Mounting plate for the switchgear in an outdoor cabinet. All places are from the cabinet's middle: across, then up.

- It goes in through a door opening of 358 x 438 mm.
- It hangs on four M6 studs at (±120, 202) and (±150, -160).
- Four M8 bolts at (±160, ±195) hold the cabinet itself. A 13 mm socket, about 18 mm outside, must reach them with the plate in place, so the plate has to leave a circle of 28 mm free round each.
- Two inverters stand in a window of the back wall, 150 x 152 mm, on a heat sink outside it, and pass the plate. Together they take 144 x 146 mm round (52, -108).
- Three rails carry about 3 kg of gear, with M4 screws at (±135, 150), (±135, 30), (-130, -110) and (-50, -110).
- Three M5 earth screws are needed along the right edge.
- Screws can't be held from behind. 20 a year.

Because nobody can hold a nut behind it, the plate has to carry its own threads. A 5 mm sheet gives M5 one full diameter and M4 a little more. I choose aluminium 5052: light, bare and a good common earth. It is laser-cut, then tapped.

At 344 mm wide it passes the 358 mm door opening. Its outline steps round what is already there. Both upper corners are notched, and the lower edge stops at -181 mm, so the 28 mm circle round each cabinet bolt is just free, and the socket has 5 mm to spare all round. For the inverters there is a cut-out 155 mm wide, which leaves 5.5 mm at each side. It runs out through the lower edge, since the inverters reach down to -181 mm too.

The stud holes are 7 mm, to forgive small errors in the studs' places. Outline corners are rounded to 5 mm.

The part in CadQuery (millimetres):

```python
"""Gear plate."""

import cadquery as cq

SIDES = (-1, 1)
PLATE = 5
CLEAR = {4: 4.5, 5: 5.5, 6: 6.6, 8: 9, 10: 11, 12: 13.5}  # ISO 273, medium
UPRIGHT_Y = 160
CABINET_BOLT_RISE = 195
GEAR_PLATE = (344, 424)
SPANNER_ROOM = 14
PLATE_STUDS = [(s * y, rise) for y, rise in ((120, 202), (150, -160)) for s in SIDES]  # the gear plate hangs on them
DIN_RAILS, DIN_SCREW_END = ((0, 150, 310), (0, 30, 310), (-90, -110, 120)), 20  # x of the middle, height, length
EARTH_SCREWS = ((160, -10), (160, 70), (160, -80))
SINK_Y = 52
INVERTER_RISE = -108
SINK_WINDOW = (150, 152)
DIN_SCREWS = [(y + s * (length / 2 - DIN_SCREW_END), rise) for y, rise, length in DIN_RAILS for s in SIDES]

corners = (  # a socket reaches the upper bolts through its corners
    cq.Workplane("XY")
    .pushPoints([(s * GEAR_PLATE[0] / 2, GEAR_PLATE[1] / 2) for s in SIDES])
    .rect(GEAR_PLATE[0] - 2 * (UPRIGHT_Y - SPANNER_ROOM), GEAR_PLATE[1] - 2 * (CABINET_BOLT_RISE - SPANNER_ROOM))
    .extrude(PLATE)
)
lower_edge = (  # and the lower ones under its edge
    cq.Workplane("XY")
    .center(0, SPANNER_ROOM - CABINET_BOLT_RISE - GEAR_PLATE[1] / 2)
    .rect(*GEAR_PLATE)
    .extrude(PLATE)
)
window = (
    cq.Workplane("XY")
    .center(SINK_Y, INVERTER_RISE)
    .rect(SINK_WINDOW[0] + PLATE, SINK_WINDOW[1] + PLATE)
    .extrude(PLATE)
)

plate = (
    cq.Workplane("XY")
    .rect(*GEAR_PLATE)
    .extrude(PLATE)
    .cut(corners)
    .cut(lower_edge)
    .cut(window)
    .edges("|Z")
    .fillet(PLATE)
)
plate = (
    plate.faces(">Z")
    .workplane(origin=(0, 0, PLATE))
    .pushPoints(PLATE_STUDS)
    .hole(CLEAR[6] + 2 * 0.2)
    .faces(">Z")
    .workplane(origin=(0, 0, PLATE))
    .pushPoints(DIN_SCREWS)
    .hole(4)
    .faces(">Z")
    .workplane(origin=(0, 0, PLATE))
    .pushPoints(EARTH_SCREWS)
    .hole(5)
)

result = plate
```
